We need 400 charging contacts a year, two for each robot. Each looks out through a level, round-ended window, 72 x 16 mm, in a painted steel skin 1.5 mm thick, and must not touch the skin. Behind it an insulating seat, cut to suit the contact, lies 6 mm inside the skin's inner face; two M3 screws 44 mm apart come through the seat and reach 4 mm into the contact. The dock's spring finger is 5 mm wide. It can meet the contact 20 mm off centre sideways and 3 mm up or down, and should touch before anything reaches the skin. The current is 5 A at 29.4 V, and the face is wiped with chlorine-based disinfectant.

The finger may reach 22.5 mm to either side and 5.5 mm up or down. A round-ended bar 70 x 14 mm leaves 1 mm to the skin all round. After a 1 mm chamfer its face is still flat to 6 mm above and below the middle, along 28 mm each way, so the finger always lands on flat metal. The chamfer lets it slide on without catching.

The bar is 10 mm thick: 6 to the skin, 1.5 through it and 2.5 proud. I mill it from free-cutting brass and plate it with nickel, since bare brass tarnishes under the disinfectant.

The M3 threads are 5 mm deep and blind. Their drill holes stop about 2.5 mm short of the front, which leaves the contact face whole.

CAD program (build123d, mm):

```python
"""Charging contact, drawn lying on its back: z = 0 is the face on the seat, 6 mm inside the skin; z points out to the dock, and y up."""

from build123d import *

PITCH = {3: 0.5, 4: 0.7, 5: 0.8, 6: 1}
CONTACT_L = 70
CONTACT_W = 14
CONTACT_T = 10
CONTACT_SCREWS = 44
CONTACT_THREAD = 5
UP = (0, 0, 1)
DOWN = (0, 0, -1)
REAR = (1, 0, 0)
BOTH = (-1, 1)


def seat(x, y, z, facing=UP):
    """A place whose z points the given way; on a wall its x lies level."""
    along = Vector(UP).cross(Vector(facing)) if abs(facing[2]) < 0.999 else Vector(REAR)
    return Location(Plane((x, y, z), x_dir=along, z_dir=facing))


def pair(length, z=0.0, facing=UP):
    return [seat(a * length / 2, 0, z, facing) for a in BOTH]


def spin(points):
    """A turned body from its half section, as (radius, z)."""
    with BuildPart() as body:
        with BuildSketch(Plane.XZ):
            Polygon(*points, align=None)
        revolve(axis=Axis.Z)
    return body.part


def drill_depth(m, deep):
    return deep + 3.5 * PITCH[m]


def tapped_hole(m, deep):
    """A blind thread under z = 0, and the tap drill's hole beyond it."""
    core, end = (m - PITCH[m]) / 2, drill_depth(m, deep)
    return spin([(0, 0), (m / 2, 0), (m / 2, -deep), (core, -deep), (core, -end), (0, -end - 0.6 * core)])


with BuildPart() as contact:
    with BuildSketch():
        SlotOverall(CONTACT_L, CONTACT_W)
    extrude(amount=CONTACT_T)
    chamfer(contact.edges().group_by(Axis.Z)[-1], 1)
    for spot in pair(CONTACT_SCREWS, 0, DOWN):
        add(spot * tapped_hole(3, CONTACT_THREAD), mode=Mode.SUBTRACT)

result = contact.part
```
